The side frames of a curl bench part from its crossbeam for transport, and this piece forms each half of the joint. One sits on the end of the 76.2 mm square beam and its twin on a stub of the same section, face to face and on the same axis. Fitters must be able to join them on site with hand spanners. The joint passes up to 1,540 N downward, 205 N·m of twist about the beam's axis and 270 N·m of bending in the upright plane. The tubes behind it need a vent for coating. With four to a bench, 2,000 are needed each year.

Twist and upright bending both favour bolts above and below the beam, so the plate is tall: 90 mm wide and 176 mm high. Four M10 holes lie 60 mm apart across and 120 mm apart in height. The twist then puts 205 / (4 × 0.067) = 765 N of shear on each bolt, and the bending about 1.1 kN of pull.

Bolt centres are 22 mm from the tube's face. A 20 mm washer still leaves 12 mm for the weld and the spanner. That overhang bends the plate: 1,125 × 22 / 480 mm³ = 52 MPa in 8 mm mild steel. The width leaves a 7 mm ledge for the weld on each side of the tube.

An 11 mm hole in the centre vents the tubes. The plate is laser cut with arched ends and rounded corners, tumbled, and powder coated after welding. All four are identical.

CAD program (OpenSCAD, mm):

```openscad
// Flange.

$fn = 96;

FLANGE_W = 90;
FLANGE_H = 176;
FLANGE_T = 8;
FLANGE_CROWN = 18;
FLANGE_BOLTS = [60, 120];
M10_CLEAR = 11;

CORNER_R = 10;
CROWN_R = (pow(FLANGE_W / 2, 2) + pow(FLANGE_CROWN, 2)) / (2 * FLANGE_CROWN);
eps = 0.01;

// Four places on a rectangle.
function grid(pitches) =
    [for (s = [-1, 1], t = [-1, 1]) [s * pitches[0] / 2, t * pitches[1] / 2]];

// Straight sides, crowned ends.
module outline() {
    intersection() {
        square([FLANGE_W, FLANGE_H + 2], center = true);
        hull()
            for (s = [-1, 1])
                translate([0, s * (FLANGE_H / 2 - CROWN_R)])
                    circle(r = CROWN_R, $fn = 360);
    }
}

module flange() {
    difference() {
        linear_extrude(FLANGE_T)
            offset(r = CORNER_R)
                offset(delta = -CORNER_R)
                    outline();

        // the middle hole vents the tube
        for (p = concat(grid(FLANGE_BOLTS), [[0, 0]]))
            translate([p[0], p[1], -eps])
                cylinder(d = M10_CLEAR, h = FLANGE_T + 2 * eps);
    }
}

flange();
```
